Lower left body panel of a small white street vehicle, 100 a year. Datum: rear axle's middle on the road; x forward, z up.

It fills the side from the tail panel (x = -264) to the nose (x = 1306), from 90 mm above the road to z = 442, 14 mm above the deck. Ahead of a wall that leans back 6° from x = 640 it rises to the upper panel.

- 330 mm wheels at x = 0 and 1190; the front one steers.
- M5 stays end 482 mm from the vehicle's middle: at z = 402, x = -238, 130, 300, 500, 600, 925, 1060; at z = 145, x = 290, 550; and at (623, 820), (604, 1000).
- Eight 4.8 mm tapping screws join the front and upper edges to their neighbours, at (1132, 458), (1132, 415), (1294, 412), (1085, 503), (922, 569), (786, 692), (660, 926) and (580, 1123).
- Sonar 22 mm at (755, 668), gauge stem 22 at (668, 635), button 16 at (850, 565), charging socket 56 at (765, 565).

Sun and frost: 25 K either way.

At nearly 1.6 m long and 100 a year, an injection tool would never pay, and flat sheet can't make the wheel arches. I vacuum form 3 mm ABS, trim and drill it, and paint it white.

Forming asks for soft shapes, and they also stiffen the panel. A 22 mm shoulder runs along the deck and up the leaning wall, the rear arch has a lip 5 mm proud, and a flare runs round the front arch. The form's walls along deck and leaning wall have 8° of draft, and are trimmed off.

ABS grows about 78 millionths per kelvin more than the steel frame. If the panel grows from its middle, 25 K makes 784 x 0.000078 x 25 = 1.5 mm at each end. The eleven stay holes are therefore at least 9 mm for M5 screws under wide washers, which allows 2 mm each way.

The eight joint holes are 5 mm and hold the front more firmly, so the rear end may move further than that; this is to be tested. Held at the foremost joint, x = 1294, the panel moves 1532 x 0.000078 x 25 = 3.0 mm at the rear stay, 1164 x 0.000078 x 25 = 2.3 mm at the next and up to 1004 x 0.000078 x 25 = 2.0 mm at the two after that. Round 9 mm holes would be too small for the first two and leave the others nothing to spare. The holes at x = -238, 130, 290 and 300 are therefore slots 12 mm long and 9 mm high, which allow 3.5 mm each way. Their screws get white washers 20 mm across, which reach 10 - 3 = 7 mm from the slot's middle when the panel has moved, and so still cover its end at 6 mm. With a gap of 2 mm, the rear edge would press on the tail panel. It ends at x = -260, 4 mm away: heat leaves 1.0 mm of that, and frost opens it to 7.0 mm. The socket gets an opening of 60 mm, so it doesn't touch the skin. Shallow grooves draw two seam lines.

The part in CadQuery (millimetres):

```python
"""Left side, drawn as the right one and mirrored. The result has its origin at the brief's datum, but x points to the rear, y up and z out to the left."""

import math
import cadquery as cq

SIDES = (-1, 1)  # right, left
WALL = 3
SEAM = 2
GROOVE_W, GROOVE_DEPTH, JOINT_HOLE, FREE_HOLE = 2.5, 0.8, 5, 9  # the long panels can grow and shift by 2 under their washers
SLOT_L, SLOTTED_X = 12, 300  # stays up to this x get slots under washers of 20: held at the front, the panel moves there by up to 3
BODY_Y = 485
SKIRT_Z = 90
SILL_Z = 442
TAIL_SEAM_X = -260  # 4 from the tail panel, as the rear edge moves by 3
NOSE_SEAM_X = 1306
SHOULDER_R, LIP_W, LIP_H, FLARE_R, BLEND, DRAFT = 22, 28, 5, 90, 12, 8
REAR_ARCH = [(209, 80, 4), (196, 366, 195), (-190, 366, 195), (-203, 80, 4)]
FRONT_ARCH = [(1424, 20), (1402, 354, 235), (968, 354, 195), (948, 20)]
NOSE_PLANS = {40: [(1255, BODY_Y, 500), (1456, 366, 190), (1492, 0, 1200)], 560: [(1255, BODY_Y, 560), (1503, 360, 200), (1570, 0, 1100)]}
CREASE_Z = 455
CAB_ROWS = [
    [(1651, 0, 382), (1637, 210, 383), (1574, 378, 388), (1477, 497, 396), (1376, 571, 401), (1245, 631, 402), (1154, 670, 401)],
    [(1548, 0, 441), (1541, 190, 441), (1488, 332, 446), (1396, 437, 454), (1275, 510, 456), (1133, 563, 454), (1032, 597, 451)],
    [(1460, 0, 500), (1455, 180, 500), (1417, 302, 503), (1314, 396, 508), (1173, 466, 508), (1012, 524, 505), (901, 563, 503)],
    [(1383, 0, 569), (1379, 170, 569), (1347, 296, 571), (1242, 354, 573), (1081, 423, 572), (900, 496, 570), (779, 548, 569)],
    [(1360, 0, 680), (1352, 170, 680), (1312, 297, 681), (1201, 339, 681), (1000, 396, 680), (809, 483, 679), (677, 544, 678)],
    [(1299, 0, 851), (1291, 170, 851), (1248, 297, 851), (1136, 334, 850), (921, 382, 850), (709, 482, 849), (587, 543, 848)],
    [(1223, 0, 1050), (1215, 170, 1050), (1168, 298, 1051), (1057, 336, 1051), (852, 390, 1040), (635, 485, 1030), (508, 540, 1019)],
    [(1148, 0, 1233), (1142, 170, 1231), (1100, 299, 1227), (994, 346, 1211), (803, 409, 1190), (576, 484, 1171), (439, 532, 1149)],
    [(1092, 0, 1369), (1086, 169, 1367), (1051, 306, 1350), (956, 363, 1317), (764, 427, 1290), (542, 491, 1266), (390, 530, 1240)],
    [(949, 0, 1440), (947, 175, 1438), (929, 324, 1417), (855, 388, 1391), (704, 444, 1362), (502, 497, 1326), (351, 532, 1301)],
    [(741, 0, 1493), (739, 190, 1490), (726, 342, 1469), (682, 405, 1452), (592, 462, 1418), (442, 506, 1376), (311, 539, 1346)],
    [(471, 0, 1518), (471, 200, 1513), (469, 351, 1497), (460, 416, 1482), (436, 470, 1454), (361, 514, 1416), (272, 546, 1386)],
]
FLANK_SEAM = [(1150, 505), (1205, 550), (1260, 600), (1315, 655)]
CHEEK_JOINTS, FLANGE_JOINTS = [(1132, 458), (1132, 415), (1294, 412)], [(580, 1123), (660, 926), (786, 692), (922, 569), (1085, 503)]
SIDE_JOINTS, SIDE_LINES = CHEEK_JOINTS + FLANGE_JOINTS, [[(650, 485), (1060, 514)], [(1115, 400), (1115, 500)]]
SONAR_D = 22
START_D = 16
SWITCH_D = 56
SIDE_SONAR = (755, 668)
SIDE_SWITCH = (765, 565)
SIDE_BUTTON = (850, 565)
GAUGE_AT = (668, 635)
BULKHEAD_X, BULKHEAD_Z, LEAN = 640, 465, 6
TUBE = 40
BATTERY_SCREWS = [(x, s * 420) for s in SIDES for x in (290, 550)]
SILL_SCREW_Z = 402
SKIRT_SCREW_Z = 145
SILL_SCREWS_X = (-238, 130, 300, 500, 600, 925, 1060)
POST_SCREWS_Z = (820, 1000)
X, Y, Z = cq.Vector(1, 0, 0), cq.Vector(0, 1, 0), cq.Vector(0, 0, 1)


def sin(angle):
    return math.sin(math.radians(angle))


def cos(angle):
    return math.cos(math.radians(angle))


def tan(angle):
    return math.tan(math.radians(angle))


def at(point, z=Z):
    """A place whose z axis points along z."""
    z = z.normalized()
    x = X if abs(z.x) < 0.8 else Y
    return cq.Plane(point, x - z * x.dot(z), z)


def rounded(corners, inset=0, closed=True):
    """Lines and arcs through corners (u, v, radius), moved to their left by inset."""
    points, ends, edges = [cq.Vector(c[0], c[1]) for c in corners], [], []
    for k, (point, corner) in enumerate(zip(points, corners)):
        come, go = (point - points[k - 1]).normalized(), (points[(k + 1) % len(points)] - point).normalized()
        if not closed:
            come, go = go if k == 0 else come, come if k == len(points) - 1 else go
        turn = math.atan2(come.cross(go).z, come.dot(go))
        left = Z.cross(come + go).normalized()
        point = point + left * (inset / math.cos(turn / 2))
        radius = corner[2] - inset * math.copysign(1, turn) if len(corner) > 2 else 0
        reach = radius * abs(math.tan(turn / 2))
        ends.append((point - come * reach, point + left * math.copysign(radius / math.cos(turn / 2) - radius, turn), point + go * reach))
    for k, (start, middle, end) in enumerate(ends):
        if (end - start).Length > 1e-6:
            edges.append(cq.Edge.makeThreePointArc(start, middle, end))
        following = ends[(k + 1) % len(ends)][0]
        if (closed or k < len(ends) - 1) and (following - end).Length > 1e-6:
            edges.append(cq.Edge.makeLine(end, following))
    return cq.Wire.assembleEdges(edges)


def outline(corners, inset=0, z=0):
    """The closed wire through corners, which run anticlockwise."""
    return rounded(corners, inset).translate(cq.Vector(0, 0, z))


def prism(corners, z0, z1):
    """Extrudes the outline of corners from z0 to z1."""
    return cq.Workplane(obj=cq.Solid.extrudeLinear(outline(corners, z=z0), [], cq.Vector(0, 0, z1 - z0)))


def tapered(corners, z0, z1, inset0, inset1):
    return cq.Workplane(obj=cq.Solid.makeLoft([outline(corners, inset0, z0), outline(corners, inset1, z1)], True))


def blend(points, t):
    """The place t along the cubic curve that control points guide."""
    points = [points[0] * 2 - points[1], *points, points[-1] * 2 - points[-2]]
    k = min(max(int(t), 0), len(points) - 4)
    t -= k
    weights = ((1 - t) ** 3, 3 * t ** 3 - 6 * t * t + 4, -3 * t ** 3 + 3 * t * t + 3 * t + 1, t ** 3)
    return sum((p * (w / 6) for p, w in zip(points[k:], weights)), cq.Vector())


def cab_surface():
    """The front body's outer surface, lofted through its sections."""
    rows = [[cq.Vector(x, -y, z) for x, y, z in row[:0:-1]] + [cq.Vector(*p) for p in row] for row in CAB_ROWS]
    sections = []
    for k in range(2 * len(rows) - 1):
        guide = [blend(column, k / 2) for column in zip(*rows)]
        places = [i / 3 for i in range(3 * len(guide) - 2)]
        sections.append(cq.Wire.assembleEdges([cq.Edge.makeSpline([blend(guide, t) for t in places], parameters=places)]))
    return cq.Solid.makeLoft(sections).Faces()[0]


def hit(shape, start, way):
    """The plane that touches shape where a ray first meets it, facing the ray."""
    start = cq.Vector(start)
    ray = cq.Edge.makeLine(start, start + way * 3000).split(shape)
    point = sorted((v.Center() for v in ray.Vertices()), key=lambda p: p.dot(way))[1]
    spot = cq.Vertex.makeVertex(*point.toTuple())
    normal = min(shape.Faces(), key=lambda face: face.distance(spot)).normalAt(point)
    return at(point, normal if normal.dot(way) < 0 else normal * -1)


def cab_back(z):
    """The front body's rear edge, which leans with the bulkhead."""
    return BULKHEAD_X - 20 - (z - BULKHEAD_Z) * tan(LEAN)


def pad(corners, rim, top, wall):
    """A drafted pad, less its wall."""
    slope = wall / cos(DRAFT)
    return tapered(corners, rim - 40, top - wall, slope - 40 * tan(DRAFT), slope + (top - wall - rim) * tan(DRAFT))


def level(form, z):
    """The largest flat face at a height."""
    return max((face for face in form.faces("|Z").vals() if abs(face.Center().z - z) < 0.01), key=lambda face: face.Area())


def tub(wall):
    """The lower body ahead of the bulkhead, less its wall."""
    plans = [outline([(800, -BODY_Y), *[(x, -y, r) for x, y, r in half], *half[-2::-1], (800, BODY_Y)], wall, z) for z, half in NOSE_PLANS.items()]
    return cq.Solid.makeLoft(plans, True)


CAB, TUB = cab_surface(), tub(0)


def on_front(y, z):
    return hit(CAB, (2000, y, z), X * -1)


def on_top(x, y):
    return hit(CAB, (x, y, 2000), Z * -1)


def flared_tub(wall):
    """The same with the flare round the right front arch, which is lofted through like sections along the arch."""
    line, sections = rounded([(x, max(z, SKIRT_Z - 30), *r) for x, z, *r in FRONT_ARCH], closed=False), []
    start, middle, end = [((FLARE_R - wall) * cos(angle), (FLARE_R - wall) * sin(angle)) for angle in (-36, 0, 36)]
    for k in range(21):
        point, way = line.positionAt(k / 20), line.tangentAt(k / 20)
        seat = hit(TUB, (point.x, -900, point.y), Y)
        out = seat.zDir
        along = cq.Vector(way.x, -(out.x * way.x + out.z * way.y) / out.y, way.y)
        plane = cq.Plane(seat.origin - out * (FLARE_R - LIP_H), out, along)
        sections.append(cq.Workplane(plane).moveTo(*start).threePointArc(middle, end).close().val())
    return cq.Workplane(obj=tub(wall)).union(cq.Workplane(obj=cq.Solid.makeLoft(sections)))


def seen(body):
    """A body of the vehicle as seen from the right: y up and z out."""
    return body.rotate((0, 0, 0), (1, 0, 0), -90)


def side_form(wall):
    """The right side as a solid, with its shoulder along deck and tower and the raised lip of the rear arch."""
    profile = [(-400, -40, 40), (1000, -40, 40), (1000, 1400, 40), (cab_back(1400) - 8, 1400, 40), (cab_back(SILL_Z) - 8, SILL_Z + 8, 41), (-400, SILL_Z + 8, 40)]
    form = pad(profile, BODY_Y - SHOULDER_R, BODY_Y, wall)
    form = form.newObject(level(form, BODY_Y - wall).Edges()).fillet(SHOULDER_R - wall)
    form = form.union(tapered(REAR_ARCH, BODY_Y - wall - 1, BODY_Y + LIP_H - wall, -LIP_W - 12 + wall / 4, -LIP_W + wall / 4))
    form = form.newObject(level(form, BODY_Y + LIP_H - wall).Edges()).fillet(BLEND - wall)
    form = form.newObject(level(form, BODY_Y - wall).innerWires()[0].Edges()).fillet(BLEND + wall)
    return (
        form.intersect(cq.Workplane("XY").box(1400, 1460, 600, centered=False).translate((-500, 40, 0)))
        .union(cq.Workplane("XY").box(200, 660, BODY_Y - wall - 430, centered=False).translate((900, 40, 430)))
        .union(seen(flared_tub(wall)))
    )


def crease():
    """The edge between the sculpted top and the upright lower body: right side, from the flank's seam to the corner of the nose."""
    rim = [hit(TUB, (x, -900, CREASE_Z + 25), Y).origin for x in range(FLANK_SEAM[0][0], 1300, 45)]
    rim += [hit(TUB, (1000 + 900 * cos(a), -900 * sin(a), CREASE_Z - 12), cq.Vector(-cos(a), sin(a), 0)).origin for a in (52, 48, 44)]
    return [on_top(p.x, p.y).origin for p in rim]


def sweep_line():
    """The same edge where it sweeps up the side, from the top down to the flank's seam."""
    points = [on_front(-BODY_Y + 0.5, z).origin for z in (1250, 1150, 1050, 950, 850, 760, 680, 620, 570, 535, 515)]
    return [(p.x, p.z) for p in points]


def side_trim():
    top = [(x - SEAM, z - SEAM) for x, z in sweep_line()] + [(p.x, p.z - (WALL + SEAM + 1)) for p in crease()]
    limits = [(-400, 0), (NOSE_SEAM_X - 1, 0), (NOSE_SEAM_X - 1, 1400), (cab_back(1400), 1400), (cab_back(SILL_Z), SILL_Z, 49), (-400, SILL_Z)]
    return (
        cq.Workplane("XY", origin=(0, 0, 440))
        .moveTo(*top[0])
        .spline(top[1:], includeCurrent=True)
        .lineTo(1400, SKIRT_Z)
        .lineTo(TAIL_SEAM_X, SKIRT_Z)
        .lineTo(TAIL_SEAM_X, 1250)
        .close()
        .extrude(160)
        .intersect(prism(limits, 440, 600))
        .cut(prism(REAR_ARCH, 400, 640))
        .cut(prism(FRONT_ARCH, 400, 640))
        .cut(holes(SWITCH_D + 4, [SIDE_SWITCH]))
    )


def holes(d, places):
    return cq.Workplane("XY").pushPoints(places).circle(d / 2).extrude(700)


def side_joints():
    return [hit(TUB, (x, -900, z), Y) if z < max(NOSE_PLANS) else at(cq.Vector(x, -BODY_Y, z), Y * -1) for x, z in SIDE_JOINTS]


def post_x(z):
    """The middle of the rear posts at a height."""
    return BULKHEAD_X + TUBE / 2 / cos(LEAN) - (z - BULKHEAD_Z) * tan(LEAN)


def side_screws():
    return [(x, SILL_SCREW_Z) for x in SILL_SCREWS_X] + [(post_x(z), z) for z in POST_SCREWS_Z] + [(x, SKIRT_SCREW_Z) for x, y in BATTERY_SCREWS if y > 0]


def make_right_side():
    part = side_form(0).intersect(side_trim()).cut(side_form(WALL))
    part = part.cut(holes(FREE_HOLE, [(x, z) for x, z in side_screws() if x > SLOTTED_X]))
    slots = [(x, z) for x, z in side_screws() if x <= SLOTTED_X]
    part = part.cut(cq.Workplane("XY").pushPoints(slots).slot2D(SLOT_L, FREE_HOLE).extrude(700))
    for seat in side_joints():
        part = part.cut(seen(cq.Workplane(seat).workplane(offset=-10).circle(JOINT_HOLE / 2).extrude(16)))
    # Seams that are only cut into a panel
    for (x0, z0), (x1, z1) in SIDE_LINES:
        groove = (
            cq.Workplane("XY", origin=((x0 + x1) / 2, (z0 + z1) / 2, BODY_Y - GROOVE_DEPTH))
            .slot2D(math.hypot(x1 - x0, z1 - z0) + GROOVE_W, GROOVE_W, math.degrees(math.atan2(z1 - z0, x1 - x0)))
            .extrude(GROOVE_DEPTH + 1)
        )
        part = part.cut(groove)
    return part.cut(holes(SONAR_D, [SIDE_SONAR, GAUGE_AT])).cut(holes(START_D + 0.5, [SIDE_BUTTON]))


piece = make_right_side()

result = piece.mirror("YZ")
```
